This bearing carries the steel drive axle of a small floor robot, two to an axle and four to a robot, which makes 400,000 a year. The axle measures 5.95 mm; each bearing sits in an ABS bore, between a shoulder and the face of the axle's gear 5.2 mm away. One bore widens from 8.99 mm at its shoulder to 9.09 mm at its mouth; the other is 9.00 mm for 2.9 mm from its shoulder, then steps out squarely to 9.10 mm and flares. The more heavily loaded bearing takes up to 30 N radially at 80 rpm, for 2,000 hours at 5 to 40 °C, with fine dust about and no re-oiling.

The axle turns slowly under a steady load and nobody will oil it, so the bush is porous sintered bronze that holds its own oil. Running the steel straight in ABS would wear the bore and tilt the wheel.

At 5 mm long the bearing pressure is 30/(5.95 x 5) = 1.0 MPa. The surface speed is 25 mm/s, so the product is 0.025 MPa m/s, far below what oil-filled bronze carries.

The outside is 9.08 mm, a press of 0.08 mm beside the chamfer at each shoulder, where the bores grip tightest. ABS yields far more than bronze, so the 6 mm bore keeps nearly all of its 0.05 mm running clearance.

The length leaves 0.2 mm to the gear. Shoulder and gear shut the bush in, so it needs no flange. A plain ring sizes easily, but a square 9.08 mm edge would overlap the step to the 9.00 mm bore by 0.04 mm all round, and shave off the ABS that should grip it. So both outer edges have a chamfer of 0.3 mm at 45°, which narrows the ends to 8.48 mm. Either end can go in first, and 2.6 of that bore's 2.9 mm still grip.

The model, in CadQuery:

```python
"""Axle bush. Pressed in, and shut in between its seat's shoulder and the axle gear."""

import cadquery as cq

AXLE_D = 6
BUSH_D = 9
BUSH_L = 5
BUSH_CHAMFER = 0.3  # leads the bush past the step in its bore

outer, bore = (BUSH_D + 0.08) / 2, AXLE_D / 2
bush = (
    cq.Workplane("XY")
    .circle(outer)
    .extrude(BUSH_L)
    .faces("<Z or >Z")
    .edges()
    .chamfer(BUSH_CHAMFER)  # both outer edges
    .cut(cq.Workplane("XY").circle(bore).extrude(BUSH_L))
)

result = bush
```
